Design the anchor of a hand clamp that grips the lips of a T-slot track. It sits on the head of a steel stud: 14 mm in diameter, cut to 7 mm between flats and 2.4 mm thick, with a 6.5 mm shank. From the back of that head, along the shank, the lips' inner faces lie at 3.7 mm when clamped, their outer faces at 6.2 mm and the track's floor at -6.3 mm. The shank passes through a slotted fork, which lies on the lips' outer faces. The mouth is 10 mm wide and the track 20.5 mm inside. The anchor must pass through the mouth, be pushed in and turned clockwise, seen from the shank's tip, and stop by itself across the track. It must also slide in from the track's end. Nothing may reach beyond 10.8 mm from the axis. The stud pulls with up to 410 N, indoors, in dry or humid air. Flame class V-0 applies, and 80,000 are needed a year.

A bar 19 mm long and 9.5 mm wide passes the 10 mm mouth lengthwise and spans the track crosswise. It is flame-retardant PA6, moulded over the stud, so the two need no fastening. At least about 0.9 mm of plastic surrounds the steel, except where four pins hold the stud down in the mould.

Two opposite corners are fully rounded. In the clockwise turn the bar then never reaches more than 9.5 mm towards walls 10.25 mm away. A 9 mm neck of the same pattern lies in the mouth, and its two squarer corners strike the lips about 10 degrees past square. The neck is 2 mm high, under the lips' 2.5 mm, so the bar clamps before the neck can seat.

A 4 mm dome on the back meets the track's floor when the bolt is pushed in. The bar is then 1 mm clear of the lips and free to turn. Under 410 N the lips see about 9 MPa on 46 mm².

CAD program (CadQuery, mm):

```python
"""T head. Moulded over the stud, and in its coordinates."""

from math import radians, tan

import cadquery as cq

DRAFT = 1
TRACK_MOUTH = 10
PLAY = 0.5
LEAD_IN = 1  # bevel round the bar's clamping face
SHOULDER_D, SHOULDER_L = 6.5, 7  # plain where it lies in the fork
STUD_HEAD_D, STUD_HEAD_H, STUD_FLATS, STUD_R = 14, 2.4, 7, 0.2  # buried head
BAR_L, BAR_W, BAR_T = 19, TRACK_MOUTH - PLAY, 5
NECK_W, NECK_H = TRACK_MOUTH - 2 * PLAY, 2
BAR_EDGE_R, STOP_R = 1.5, 1.5
BOSS_D, BOSS_H = 9, 4
PIN_D, PIN_CIRCLE_R = 2, 2.4  # four pins core the boss and hold the stud down in the mould
COVER = (BAR_T - STUD_HEAD_H) / 2
BAR_FACE = STUD_HEAD_H + COVER
NECK_FACE = BAR_FACE + NECK_H


def make_stud():
    """Back of the head on z = 0, shank along +z."""
    flats = cq.Workplane().rect(STUD_HEAD_D, STUD_FLATS).extrude(STUD_HEAD_H)
    return (
        cq.Workplane()
        .circle(STUD_HEAD_D / 2)
        .extrude(STUD_HEAD_H)
        .intersect(flats)
        .faces(">Z")
        .workplane()
        .circle(SHOULDER_D / 2)
        .extrude(SHOULDER_L)
        .edges(cq.selectors.NearestToPointSelector((0, 0, STUD_HEAD_H)))
        .fillet(STUD_R)
    )


def quarter_turn_outline(length, width, z, inset=0):
    """Two opposite corners are round and let it turn clockwise in the track; the neck's other two then stop it."""
    x, y, r = length / 2 - inset, width / 2 - inset, STOP_R - inset
    return (
        cq.Workplane(origin=(0, 0, z))
        .moveTo(x, 0)
        .lineTo(x, y - r)
        .tangentArcPoint((x - r, y), relative=False)
        .lineTo(y - x, y)
        .tangentArcPoint((-x, 0), relative=False)
        .lineTo(-x, r - y)
        .tangentArcPoint((r - x, -y), relative=False)
        .lineTo(x - y, -y)
        .tangentArcPoint((x, 0), relative=False)
        .close()
        .val()
    )


# Bar, whose bevel leads it in behind the track's lips
bar_sections = [
    quarter_turn_outline(BAR_L, BAR_W, BAR_FACE - BAR_T, (BAR_T - LEAD_IN) * tan(radians(DRAFT))),
    quarter_turn_outline(BAR_L, BAR_W, BAR_FACE - LEAD_IN),
    quarter_turn_outline(BAR_L, BAR_W, BAR_FACE, LEAD_IN),
]
bar = cq.Workplane(obj=cq.Solid.makeLoft(bar_sections, True)).faces("<Z").edges().fillet(BAR_EDGE_R)

# Domed boss, which spins on the track's floor when the bolt is pushed in to turn it
boss = (
    cq.Workplane("XZ")
    .ellipseArc(BOSS_D / 2, COVER + BOSS_H, 270, 360, startAtCurrent=False)
    .lineTo(0, 0)
    .close()
    .revolve()
)
pins = (
    cq.Workplane()
    .polarArray(PIN_CIRCLE_R, 45, 360, 4)
    .circle(PIN_D / 2)
    .extrude(-COVER - BOSS_H, taper=-DRAFT)
)

# Neck, which fills the track's mouth
neck_sections = [
    quarter_turn_outline(NECK_W, NECK_W, BAR_FACE - LEAD_IN, -(NECK_H + LEAD_IN) * tan(radians(DRAFT))),
    quarter_turn_outline(NECK_W, NECK_W, NECK_FACE),
]
neck = cq.Workplane(obj=cq.Solid.makeLoft(neck_sections, True))

result = bar.union(boss).cut(pins).union(neck).cut(make_stud())
```
